Datum: underside of the gripper's floor plate; depths are below it.

- Holds one suction cup, and shuts off its air while no carton covers it.
- Floor: 5 mm thick, G1/4 thread right through, vacuum above. A nylon sealing washer, 19 mm across and 2 mm thick, lies under it.
- Cup: silicone neck with a 14 mm bore from 14 to 21 mm depth, then a 20 mm bore. A silicone ring of 25 mm bore grips the neck from outside, from 17.6 to 21 mm depth. Cup and ring are pushed on together and peeled off by hand.
- The carton comes up to 33 mm depth.
- Valve: an acetal ball of 6 mm, lifted by the flow; under it a mesh disc, 10 mm across and 1.5 mm thick, against dust.
- With the ball seated, a leak of 2 to 3 l/min at 50 kPa must remain, so that a cup that seals late is still evacuated.
- Pull: 65 N.
- 6000 a year.

The stem has to be screw, hose barb and valve body in one. At 6000 a year it is turned from 20 mm hexagon bar, from both ends, and the bar's own flats take the spanner. 6061 keeps sixty of them light.

The 15 mm shank stretches the cup's 14 mm neck, and an 18 mm barb below holds it. The barb slopes to a 14 mm nose for pushing on. The stem ends at 25 mm depth, 8 mm clear of the carton.

The ball runs in an 8 mm room and shuts a 4 mm throat. A 0.6 mm hole beside the throat, 3.1 mm off the axis, opens past the seated ball and passes about 2.7 l/min. The mesh is pressed into the mouth and keeps the ball in.

The wall that carries the pull is thinnest at the thread's relief, 11.2 mm outside over the 8 mm room. There 65 N gives 65 / 48 mm² = 1.4 MPa.

CAD program (CadQuery, mm):

```python
"""Cup stem. Hexagon stem with a barb for the cup, and the room, seat and bypass of its ball valve."""

import math
import cadquery as cq

G14_D = 13.16
DRILL_POINT = 0.3  # height of a 118 degree point, in diameters
LEAD_IN = 0.5
CUP_H = 31
NECK_Z = 24
STEM_AF, STEM_HEX_H, SEAL_T = 20, 12, 2
STEM_THREAD_L, STEM_RELIEF_D = 7, 11.2
SHANK_D, BARB_D, BARB_H, BARB_NOSE_D = 15, 18, 4, 14  # the silicone ring stretches 12% as the barb passes
BALL_ROOM_D = 8
BALL_ROOM_L = 29
THROAT_D = 4
BYPASS_D, BYPASS_AT = 0.6, 3.1  # 2.7 l/min past a seated ball: a cup that seals late is evacuated, and its ball drops
MESH_D = 10
MESH_T = 1.5
STEM_L = SEAL_T + STEM_HEX_H + CUP_H - NECK_Z + BARB_H  # below the floor


def revolved(*points):
    """A round piece from the (radius, z) corners of its half section."""
    return cq.Workplane("XZ").polyline(points).close().revolve(360, (0, 0, 0), (0, 1, 0))


def corners(af):
    """The radius to the corners of a hexagon."""
    return af / math.sqrt(3)


hex_low, barb_top, edge = -SEAL_T - STEM_HEX_H, BARB_H - STEM_L, corners(STEM_AF) + 0.2 - STEM_AF / 2
body = revolved((0, -STEM_L), (BARB_NOSE_D / 2, -STEM_L), (BARB_D / 2, barb_top - 1), (BARB_D / 2, barb_top), (SHANK_D / 2, barb_top),
                (SHANK_D / 2, hex_low), (STEM_AF / 2, hex_low), (STEM_AF / 2 + edge, hex_low + edge / 2), (STEM_AF / 2 + edge, -SEAL_T - edge / 2),
                (STEM_AF / 2, -SEAL_T), (STEM_RELIEF_D / 2, -SEAL_T), (STEM_RELIEF_D / 2, 0), (G14_D / 2, 0), (G14_D / 2, STEM_THREAD_L - 1),
                (G14_D / 2 - 1, STEM_THREAD_L), (0, STEM_THREAD_L))
hexagon = cq.Workplane("XY", origin=(0, 0, -STEM_L)).polygon(6, 2 * corners(STEM_AF)).extrude(STEM_L + STEM_THREAD_L)

# mesh seat with its lead-in, ball room with its drill point, throat
room_top = BALL_ROOM_L - STEM_L
bore = revolved((0, -STEM_L), (MESH_D / 2 + LEAD_IN, -STEM_L), (MESH_D / 2, LEAD_IN - STEM_L), (MESH_D / 2, MESH_T - STEM_L),
                (BALL_ROOM_D / 2, MESH_T - STEM_L), (BALL_ROOM_D / 2, room_top),
                (THROAT_D / 2, room_top + DRILL_POINT * (BALL_ROOM_D - THROAT_D)), (THROAT_D / 2, STEM_THREAD_L), (0, STEM_THREAD_L))
bypass = cq.Workplane("XY").center(BYPASS_AT, 0).circle(BYPASS_D / 2).extrude(STEM_THREAD_L)

result = body.intersect(hexagon).cut(bore).cut(bypass)
```
